This part covers the encoder at the rear of a servo motor and carries the outlet of its lead. Datum: motor axis and the face it seats on; x across, y up, z rearward.
- Spigot to fit over: 49 mm, 4 high, with an O-ring.
- M2.5 threads below at (16.8, 26.5) and its quarter turns.
- M3 screw heads, 5.5 wide and 4 high, stand on the seat face at (26.5, 16.8) and its quarter turns.
- Inside: a 42 mm board, with wires looping up to z = 9.7.
- Outlet: needs a flat 22.2 x 15 seat at y = 33.7, centred on x = -19, z = 3.2, with M1.6 screws on 18.4 x 11.4 that reach 3.8 deep. It seals there with a gasket, whose groove in the outlet is 14.3 x 10.2 inside and 17.3 x 13.2 outside.
- A plug 6.8 wide and 1.2 thick must pass from outlet to board.
- The plate in front is 4 thick and rises to y = 29.3. Ahead of it stands the power outlet, 34 wide about x = 0 and higher than y = 33.7; it ends at z = -4.75.
- IP67, up to 95 °C; 100,000 a year.

Two things shape this cover: a low round room for the board, and an outlet seat that is longer than the cover is deep at that place.

I die cast it in A380. One slide forms the well from the outlet; the bore, the seat and the holes are then machined.

- **Room:** 49.06 mm bore over the spigot, 10 mm deep, so the wires at 9.7 stay clear. The whole cover is 12.5 mm high.
- **Tower:** it rises to y = 33.7. The 15 mm seat starts 4.3 mm ahead of the joint, so a nose reaches forward over the plate with a 0.4 mm gap.
- **Well:** about 7.9 x 2.3 mm at its mouth, which lets the plug through flat. It runs behind the M3 head that the tower hides, with just over 1 mm of wall between them.
- **Screws:** its own sit in pockets on a 5 mm floor. Three of the M3 heads get open notches; the fourth gets a blind pocket 4.3 mm deep.

The model, in CadQuery:

```python
"""Encoder cover."""

import math
import cadquery as cq

FRAME = 60
HOUSING_L = 74.5  # with shield and cover, 91 from the flange face
CHANNEL = 20.1  # axis to the walls of the corner channels, which leave 9.4 round each M5 bolt for its head and washer
CHANNEL_R = 30.2  # floor of the channels
LOBE_R = 2
CHANNEL_FILLET = 1.2
STOCK = 0.4  # left on cast faces that are machined
CAST_FILLET = 0.8
SCREW_OUT, SCREW_ACROSS = 26.5, 16.8  # corner screws of shield and cover, as two mirrored pinwheels
SHIELD_T = 4
SHIELD_INSET = 0.7
REAR_SPIGOT_D = 49
REAR_SPIGOT_L = 4
M25_CLEAR = 2.9
COVER_Z = HOUSING_L + SHIELD_T
COVER_H = 12.5
COVER_INSET = 0.75
COVER_DRAFT = 1.5
COVER_SKIRT = 5.8
PANEL_H, PANEL_MID, PANEL_CORNER, PANEL_ROUND = 11.8, 22.2, 19.6, 4
BROW_H, BROW_HALF = 11, 20
DISC_R, DISC_FLANK = 19, 0.8
POCKET_FLOOR = 5
POCKET_SIDE, POCKET_BACK, POCKET_R = 12.6, 21.9, 4
POCKET_DRAFT = 3
TOWER_LEFT, TOWER_RIGHT, TOWER_TOP = -30.6, -7.2, 33.7
TOWER_KNEE, TOWER_FOOT, TOWER_BLEND = 29, (-23, 20.5), 2
TOWER_NOSE, NOSE_GAP, NOSE_BOTTOM = 4.3, 0.4, 24.5
COVER_BORE = REAR_SPIGOT_D + 0.06
COVER_BORE_L = REAR_SPIGOT_L + 0.5
COVER_ROOM = [(24.05, COVER_BORE_L), (23.9, 7), (21, 10)]  # radius and height of the room inside
HIDDEN_POCKET = (6.8, 4.3)  # for the shield screw under the tower
TRAY, TRAY_DEPTH = (14.2, 10.1, 1.9), 2.2  # hollow in the tower's top, inside the gasket's groove: width, length, cut corner
WELL_X, WELL_Z, WELL, WELL_DEPTH = -16.7, 6.6, (8, 2.4), 24  # lets the encoder lead's plug pass
TOWER_THREAD = 4.4
DRAFT = 1  # of the tower, its tray and its well
SIGNAL_X, SIGNAL_Z = -19, 81.7
SIGNAL_SCREWS = (18.4, 11.4)


def pinwheel(x, y):
    """A point and its three copies at quarter turns."""
    return [(x, y), (-y, x), (-x, -y), (y, -x)]


def corners(width, length):
    return [(i * width / 2, j * length / 2) for i, j in ((1, 1), (-1, 1), (-1, -1), (1, -1))]


SHIELD_SCREWS = pinwheel(SCREW_OUT, SCREW_ACROSS)
COVER_SCREWS = pinwheel(SCREW_ACROSS, SCREW_OUT)
TOWER_HOLES = [(SIGNAL_X + x, SIGNAL_Z - COVER_Z - y) for x, y in corners(*SIGNAL_SCREWS)]  # x, z on the cover


def body_outline(inset):
    """The motor's section: a square whose corners are cleared for the mounting bolts."""
    across, between = FRAME - 2 * inset, 2 * (CHANNEL - inset)
    return (
        cq.Sketch()
        .circle(CHANNEL_R - inset)
        .rect(across, across, mode="i")
        .rect(across, between)
        .rect(between, across)
        .clean()
        .vertices("not(>X or <X or >Y or <Y)")
        .fillet(CHANNEL_FILLET + inset)
        .reset()
        .vertices(">X or <X or >Y or <Y")
        .fillet(LOBE_R - inset / 2)
        .reset()
    )


def tapped_hole(diameter, depth, core):
    """A blind tapped hole that goes down from y = 0: thread, the drill's run-out, and its point."""
    under = depth + 1.6 * (diameter - core)
    return (
        cq.Workplane("XY")
        .polyline([(0, 0), (diameter / 2, 0), (diameter / 2, -depth), (core / 2, -depth), (core / 2, -under), (0, -under - 0.3 * core)])
        .close()
        .revolve(360, (0, 0, 0), (0, 1, 0))
    )


def rear_panel():
    """A square with bowed sides."""
    ends, middles = pinwheel(PANEL_CORNER, -PANEL_CORNER), pinwheel(PANEL_MID, 0)
    outline = cq.Workplane("XY").moveTo(*ends[0])
    for k in range(4):
        outline = outline.threePointArc(middles[k], ends[(k + 1) % 4])
    return cq.Sketch().face(outline.close().val()).vertices().fillet(PANEL_ROUND)


def screw_pocket(mirrored, quarter, z):
    """A corner notch round one screw: at the top right for the cover's, mirrored in the diagonal for the shield's."""
    side = 16
    x, y = (POCKET_BACK, POCKET_SIDE) if mirrored else (POCKET_SIDE, POCKET_BACK)
    pocket = (
        cq.Workplane("XY", origin=(*pinwheel(x + side / 2, y + side / 2)[quarter], z))
        .placeSketch(cq.Sketch().rect(side, side).vertices().fillet(POCKET_R))
        .extrude(COVER_H, taper=-POCKET_DRAFT)
    )
    if z:
        pocket = pocket.faces("<Z").edges().fillet(CAST_FILLET)
    return pocket


def tower_outline():
    top, root = TOWER_TOP + STOCK, FRAME / 2 - COVER_INSET - 0.5
    middle = TOWER_BLEND * (1 - math.sqrt(0.5))
    return (
        cq.Workplane("XY")
        .moveTo(TOWER_RIGHT, root + TOWER_BLEND)
        .lineTo(TOWER_RIGHT, top)
        .lineTo(TOWER_LEFT, top)
        .lineTo(TOWER_LEFT, TOWER_KNEE)
        .lineTo(*TOWER_FOOT)
        .lineTo(TOWER_FOOT[0] + 3, TOWER_FOOT[1] - 2)
        .lineTo(TOWER_RIGHT + TOWER_BLEND, TOWER_FOOT[1] - 2)
        .lineTo(TOWER_RIGHT + TOWER_BLEND, root)
        .threePointArc((TOWER_RIGHT + middle, root + middle), (TOWER_RIGHT, root + TOWER_BLEND))
        .close()
    )


def nose_outline():
    """The part of the tower's outline that clears the shield."""
    top, root = TOWER_TOP + STOCK, FRAME / 2 - COVER_INSET - 0.5
    inset = SHIELD_INSET - NOSE_GAP
    side, wall, lobe = FRAME / 2 - inset, CHANNEL - inset, LOBE_R - inset / 2
    bend = lobe * (1 - math.sqrt(0.5))
    # the blend at the tower's root, cut short by the shield
    x, y = TOWER_RIGHT + TOWER_BLEND, root + TOWER_BLEND
    angle = math.asin((y - side) / TOWER_BLEND)
    start, middle = [(x - TOWER_BLEND * math.cos(a), y - TOWER_BLEND * math.sin(a)) for a in (angle, angle / 2)]
    slope = (TOWER_LEFT - TOWER_FOOT[0]) / (TOWER_KNEE - TOWER_FOOT[1])
    return (
        cq.Workplane("XY")
        .moveTo(TOWER_FOOT[0] + slope * (NOSE_BOTTOM - TOWER_FOOT[1]), NOSE_BOTTOM)
        .lineTo(-wall, NOSE_BOTTOM)
        .lineTo(-wall, side - lobe)
        .threePointArc((-wall + bend, side - bend), (-wall + lobe, side))
        .lineTo(*start)
        .threePointArc(middle, (TOWER_RIGHT, y))
        .lineTo(TOWER_RIGHT, top)
        .lineTo(TOWER_LEFT, top)
        .lineTo(TOWER_LEFT, TOWER_KNEE)
        .close()
    )


def cover_room():
    """The encoder's room, with a lead-in for the O-ring."""
    mouth = COVER_BORE / 2
    return (
        cq.Workplane("XZ")
        .polyline([(0, 0), (mouth + 0.4, 0), (mouth - 0.2, 1.1), *COVER_ROOM, (0, COVER_ROOM[-1][1])])
        .close()
        .revolve(360, (0, 0, 0), (0, 1, 0))
        .edges("%CIRCLE")
        .filter(lambda edge: edge.Center().z > COVER_BORE_L + 1e-4)
        .fillet(CAST_FILLET)
    )


def cover_well():
    """The tray in the tower's top, and the well that leads from it into the room."""
    top = TOWER_TOP + STOCK
    width, length, corner = TRAY
    tray = cq.Sketch().rect(width, length).vertices().chamfer(corner).reset().vertices().fillet(1)
    well = cq.Workplane("XZ", origin=(WELL_X, top, WELL_Z)).slot2D(*WELL).extrude(WELL_DEPTH, taper=DRAFT)
    return (
        cq.Workplane("XZ", origin=(SIGNAL_X, top, SIGNAL_Z - COVER_Z))
        .placeSketch(tray)
        .extrude(TRAY_DEPTH + STOCK, taper=DRAFT)
        .faces("<Y")
        .edges()
        .fillet(0.5)
        .union(well)
    )


def hidden_pocket():
    diameter, depth = HIDDEN_POCKET
    return cq.Workplane(obj=cq.Solid.makeCone(diameter / 2, diameter / 2 - 0.35, depth)).edges(">Z").fillet(0.5)


def cover_casting():
    """The cover as it leaves the die; z = 0 is the face that seats on the shield."""
    half = FRAME / 2 - COVER_INSET
    # skirt, bevels and rear panel; the brow fills the top bevel
    skirt = cq.Sketch().rect(2 * half, 2 * half).vertices().fillet(PANEL_ROUND + 2)
    bevels = (
        cq.Workplane("XY")
        .placeSketch(
            skirt.moved(cq.Location(cq.Vector(0, 0, COVER_SKIRT))),
            rear_panel().moved(cq.Location(cq.Vector(0, 0, PANEL_H))),
        )
        .loft(ruled=True)
    )
    brow = (
        cq.Workplane("XY")
        .box(2 * BROW_HALF, FRAME, BROW_H, centered=(True, False, False))
        .translate((0, PANEL_CORNER - 2, 0))
    )
    body = cq.Workplane("XY").placeSketch(body_outline(COVER_INSET + 0.02)).extrude(COVER_H, taper=COVER_DRAFT)
    disc = cq.Solid.makeCone(DISC_R, DISC_R - DISC_FLANK, COVER_H - PANEL_H, cq.Vector(0, 0, PANEL_H))
    casting = (
        cq.Workplane("XY")
        .placeSketch(skirt)
        .extrude(COVER_SKIRT)
        .union(bevels)
        .union(brow)
        .intersect(body)
        .union(cq.Workplane(obj=disc))
        .edges("%CIRCLE")
        .filter(lambda edge: abs(edge.radius() - DISC_R) < 1e-4)
        .fillet(CAST_FILLET)
    )
    # pockets for its own screws, and notches round three of the shield's
    for quarter in range(4):
        casting = casting.cut(screw_pocket(False, quarter, POCKET_FLOOR))
    for quarter in (0, 2, 3):
        casting = casting.cut(screw_pocket(True, quarter, 0))
    # tower, whose nose reaches forward over the shield
    casting = casting.union(tower_outline().extrude(BROW_H, taper=DRAFT))
    casting = casting.union(nose_outline().extrude(-TOWER_NOSE, taper=COVER_DRAFT))
    screw_room = cq.Solid.makeCone(3, 3.4, COVER_H - POCKET_FLOOR, cq.Vector(*COVER_SCREWS[1], POCKET_FLOOR))
    nose_room = cq.Solid.makeCone(
        HIDDEN_POCKET[0] / 2 + 0.45, HIDDEN_POCKET[0] / 2 + 0.2, TOWER_NOSE, cq.Vector(*SHIELD_SCREWS[1], -TOWER_NOSE)
    )
    return (
        casting.cut(cq.Workplane(obj=screw_room))
        .cut(hidden_pocket().translate((*SHIELD_SCREWS[1], 0)))
        .cut(cq.Workplane(obj=nose_room))
        .cut(cover_room())
        .cut(cover_well())
    )


cover = (
    cover_casting()
    .cut(cq.Workplane("XY").circle(COVER_BORE / 2).extrude(COVER_BORE_L))
    .cut(cq.Workplane("XY").pushPoints(COVER_SCREWS).circle(M25_CLEAR / 2).extrude(POCKET_FLOOR))
    .cut(cq.Workplane("XY").box(2 * FRAME, FRAME, 2 * FRAME).translate((0, TOWER_TOP + FRAME / 2, 0)))
)
thread = tapped_hole(1.6, TOWER_THREAD, 1.25)
for x, z in TOWER_HOLES:
    cover = cover.cut(thread.translate((x, TOWER_TOP, z)))

result = cover
```
